- Turned by a knob, it compresses a gas regulator's range spring and so sets the outlet pressure. It must stay where it is left.
- Datum: the inner face of the bonnet's roof, z = 0, outward positive; position: just touching the unloaded spring.
- The roof is stainless steel, tapped M10 × 1, and 10 or 12.5 mm thick.
- The spring's steel button has a cup 14 mm wide and 3 mm deep, its floor at z = −4.95.
- The knob's hub fills z = 20 to 26, with a 5 mm jam nut on top. A plug closes the knob at z = 31.5.
- Travel: 10 mm inward with the thinner roof, 7.5 mm with the thicker, against up to 880 N. Outward it must stop at 1.5 mm, and not come out.
- The screw has to be held from the front while the nut is jammed.
- At most 1.5 N m at the knob.
- Outside the gas; 420 a year.

Torque is the tight limit. On M10 × 1, 880 N needs 880 × (0.16 + 0.15 × 4.7 / 0.87) = 0.85 N m. The tip adds 880 × 0.15 × 1.7 = 0.2 N m, as it rubs over only 5 mm diameter. That makes 1.1 N m. The thread's slope is far below its friction, so the setting holds.

The screw is turned from brass C360, which cuts freely and doesn't gall in a stainless thread as stainless would.

It goes in from inside the bonnet. A 13 mm collar, 1.8 mm thick, has its front at z = −1.5, so it meets the roof after 1.5 mm and can't be unscrewed further. The collar also fits inside the button's cup. A cone leads from it to the tip.

The 8.6 mm neck beside the collar lets the thread run out, and carries 880 / 58 = 15 MPa. The thread ends at z = 31, level with the jam nut, with a 1.5 mm screwdriver slot across it.

CAD program (build123d, mm):

```python
"""Adjusting screw. Goes in from inside the bonnet: its collar is the backed-off stop.

The inner face of the bonnet's roof, z = 0 in the brief, lies here at z = 78 (REG.ceiling); outward is positive in both.
"""

import math
from types import SimpleNamespace as Sizes
from build123d import *

REG = Sizes(shoulder=13, thread_from=15.5, thread_to=25, floor=24, land=28, well=14, well_floor=-3.5, guide=3.6, way=6.5, outlet=6, outlet_y=14,
            port_floor=10, bore=30.5, recess=35, lead=0.5, ceiling=78, vent=2, vent_z=56, folds=2)
SLIP_RING = Sizes(t=3.5, ramp=3, wall=1.1, skirt=2, play=0.1)
POPPET = Sizes(nose=3, head=10, cone=120, under=11, stem=3.5, end=-9, gap=0.05, stroke=0.5, travel=1)
SPRING_PLATE = Sizes(d=34, t=2, foot=29, flat=20, crown=0.1, play=0.2, lift=0.25, drop=POPPET.gap + POPPET.stroke)  # with the gap, 0.3 is left for the seat to bed
SPRING_BUTTON = Sizes(d=30.3, t=2, cup=14, cup_floor=-1)
RANGE_SPRING = Sizes(d=29, wire=4.5, coils=3.25, free=40.1, fitted=40)
BACK_OFF = 1.5  # the screw goes so much further out than where it meets the spring: one that is coiled 1.4 too long still comes free
ADJUSTER = Sizes(thread=Sizes(d=10, p=1), collar=13, collar_h=1.8, collar_top=REG.ceiling - BACK_OFF, tip=5, neck=8.6, relief=2, top=109, slot=1.5)
SLIP_RING_TOP = REG.land + SLIP_RING.t
SPRING_Z = SLIP_RING_TOP + SPRING_PLATE.drop + SPRING_PLATE.t
BUTTON_Z = SPRING_Z + RANGE_SPRING.fitted


def barrel(d, z0, z1, mode=Mode.ADD):
    with Locations((0, 0, (z0 + z1) / 2)):
        Cylinder(d / 2, abs(z1 - z0), mode=mode)


def block(w, length, z0, z1, mode=Mode.ADD):
    with Locations((0, 0, (z0 + z1) / 2)):
        Box(w, length, abs(z1 - z0), mode=mode)


def taper(d0, z0, d1, z1, mode=Mode.ADD):
    (low, d_low), (high, d_high) = sorted([(z0, d0), (z1, d1)])
    with Locations((0, 0, (low + high) / 2)):
        Cone(d_low / 2, d_high / 2, high - low, mode=mode)


def stud(thread, root, tip):
    """An outside thread with its lead-in."""
    lead = tip - math.copysign(0.6 * thread.p, tip - root)
    barrel(thread.d, root, lead)
    taper(thread.d, lead, thread.d - 1.2 * thread.p, tip)


collar, neck = ADJUSTER.collar_top - ADJUSTER.collar_h, ADJUSTER.collar_top + ADJUSTER.relief
with BuildPart() as screw:
    taper(ADJUSTER.tip, BUTTON_Z + SPRING_BUTTON.cup_floor, ADJUSTER.collar, collar)
    barrel(ADJUSTER.collar, collar, ADJUSTER.collar_top)
    barrel(ADJUSTER.neck, ADJUSTER.collar_top, neck)
    stud(ADJUSTER.thread, neck, ADJUSTER.top)
    block(ADJUSTER.thread.d, ADJUSTER.slot, ADJUSTER.top - ADJUSTER.slot, ADJUSTER.top, Mode.SUBTRACT)

result = screw.part
```
